Lid over the disc of a portable CD player, 200,000 a year. Millimetres from the hinge axis at mid-width, lid shut.

- Hinge: two 3 mm pins, 62 to 97 off centre.
- Recess: 171 wide, from 126.5 forward to 12 behind.
- Disc: 120 across, centre 64 forward, top 6.8 below.
- Clamp ring: two 2.2 mm screws, 26 either side of the disc's centre, seat 0.8 above. The clamp inside spins, 38 across, up to 3.5 above.
- Catch: sprung hook 10 wide, 63.5 right, edge 126.4 forward, underside 2.9 below. Closing must push it aside. The recess's front wall is open there, 30 wide.
- Spring: 140 N mm, leg bearing 23.5 forward, 5 above, 68.4 right.
- Opening: 65 degrees. Floor slots, 4 wide, 65 off centre, run from 22.4 forward to 11 behind, 15 to 17.2 below.
- Laser switch: blade 65 left, 8 behind, 23 to 26 below; push back 1 when shut.
- Hand-push posts: 84.6 off centre, 111 forward, tops 4.3 below.

One ABS moulding can hold hinge, catch, stop and switch finger, so nothing has to be fitted but the clamp and its ring. The shell is 170 × 136 mm with 2.2 mm walls. Its top is arched across the width, which stiffens it and clears the clamp.

Two lugs, tapering to about 2.1 mm thick, go down through the floor's slots to 28.5 mm below the axis. They do two jobs. Their slanted front edges meet the slots' ends at 65 degrees and stop the lid. Their rear edges stand 9 mm behind the axis, so the left one pushes the switch blade back about 1 mm, and only when the lid is shut.

The hinge holes are 3.25 mm and go through lugs and side walls, so each pin is held at two places.

The barb reaches 1.6 mm under the hook, and its sloping underside pushes the hook aside on closing. The skirt ends 0.7 mm above the posts, which catch a hand's push before the disc does. A rib seats the spring's leg, nearly in line with the catch.

The part in CadQuery (millimetres):

```python
"""CD lid, shut. x runs right, y back and z up; the hinge axis lies at y = 144, z = 139."""

import cadquery as cq

THIN = 2.2
SMALL_PILOT = 1.7
LID_HALF = 85
LID_FRONT = 18
LID_REAR = 154
LID_TOP = 156
LID_CROWN = 400
LID_PIVOT = (144, 139)
LID_SKIRT = 135.4
LID_LUG = 65
HINGE_PIN = (3, 35)
LID_LUG_EDGE = [(140, 137), (150.5, 110.5)]
DISC = (0, 80)
RING_Z, RING_EARS = 138, [(-26, 0), (26, 0)]
RING_SCREWS = [(DISC[0] + x, DISC[1] + y) for x, y in RING_EARS]
BUTTON_X = 63.5
CATCH_Z = 136
LID_SPRING_X = 78.5


def dome(t):
    """The lid's crown, t under the skin."""
    top = LID_TOP + 1 - t
    side = (
        cq.Workplane("YZ", origin=(-110, 0, 0))
        .polyline([(8 + t, 100), (162 - t, 100), (162 - t, 143 - t * 0.8), (104, top), (52, top), (8 + t, 141.5 - t * 0.7)])
        .close()
        .extrude(220)
        .edges(cq.selectors.NearestToPointSelector((0, 104, top)))
        .fillet(150)
        .edges(cq.selectors.NearestToPointSelector((0, 52, top)))
        .fillet(80)
    )
    crown = cq.Workplane("XZ", origin=(0, 0, LID_TOP - LID_CROWN)).circle(LID_CROWN - t).extrude(-170)
    return side.intersect(crown)


def lid_outline(by):
    return (
        cq.Sketch()
        .rect(2 * (LID_HALF + by), LID_REAR - LID_FRONT + 2 * by)
        .vertices("<Y")
        .fillet(10 + by)
        .reset()
        .vertices(">Y")
        .fillet(3 + by)
        .reset()
    )


def lid_form(t):
    bottom = LID_SKIRT - t / 2
    return (
        cq.Workplane("XY", origin=(0, (LID_FRONT + LID_REAR) / 2, bottom))
        .placeSketch(lid_outline(-t))
        .extrude(160 - bottom, taper=1)
        .intersect(dome(t))
    )


def hanging():
    """A workplane above the lid that faces down; its points are (y, x)."""
    return cq.Workplane("YX", origin=(0, 0, 160))


lug = (
    cq.Workplane("YZ", origin=(-90, 0, 0))
    .polyline([*LID_LUG_EDGE, (LID_REAR - 1, LID_LUG_EDGE[1][1]), (LID_REAR - 1, 160), (LID_LUG_EDGE[0][0], 160)])
    .close()
    .extrude(180)
)
barb = (
    cq.Workplane("YZ", origin=(BUTTON_X - 5, 0, 0))
    .polyline([
        (LID_FRONT - 2, CATCH_Z),
        (LID_FRONT - 2, LID_SKIRT),
        (LID_FRONT + 0.4, CATCH_Z - 5),
        (LID_FRONT + 2, CATCH_Z - 5),
        (LID_FRONT + 2, CATCH_Z),
    ])
    .close()
    .extrude(10)
)

blade_y = (138 + LID_REAR - 0.5) / 2
blades = (
    hanging()
    .pushPoints([(blade_y, -LID_LUG), (blade_y, LID_LUG)])
    .rect(LID_REAR - 0.5 - 138, 3)
    .extrude(160 - 108, taper=0.5)
    .intersect(lug)
)
bosses = (
    hanging()
    .pushPoints([(y, x) for x, y in RING_SCREWS])
    .circle(5.2 / 2)
    .extrude(160 - (RING_Z + 1.8), taper=0.6)
)
ring = (
    cq.Workplane("XZ", origin=(DISC[0], DISC[1], 0))
    .polyline([(8.7, 160), (10.5, 160), (10.2, RING_Z + 5.7), (9, RING_Z + 5.7)])
    .close()
    .revolve(360, (0, 0, 0), (0, 1, 0))
)
# seat of the lid spring
seat = (
    hanging()
    .center(LID_PIVOT[0] - 23.5, LID_SPRING_X - 6.5)
    .rect(3, 14)
    .extrude(160 - (LID_PIVOT[1] + 5), taper=0.6)
)

# Cored holes for tapping screws
pilots = (
    cq.Workplane("XY", origin=(0, 0, RING_Z + 1.8))
    .pushPoints(RING_SCREWS)
    .circle((SMALL_PILOT + 13.2 / 100) / 2)
    .extrude(13.2, taper=0.55)
)
hinge = (
    cq.Workplane("YZ", origin=(-90, 0, 0))
    .center(*LID_PIVOT)
    .circle((HINGE_PIN[0] + 0.25) / 2)
    .extrude(180)
)

lid = lid_form(0).cut(lid_form(THIN))
for feature in (blades, bosses, ring, seat):
    lid = lid.union(feature.intersect(dome(1)))
lid = lid.union(barb).cut(pilots).cut(hinge)

result = lid
```
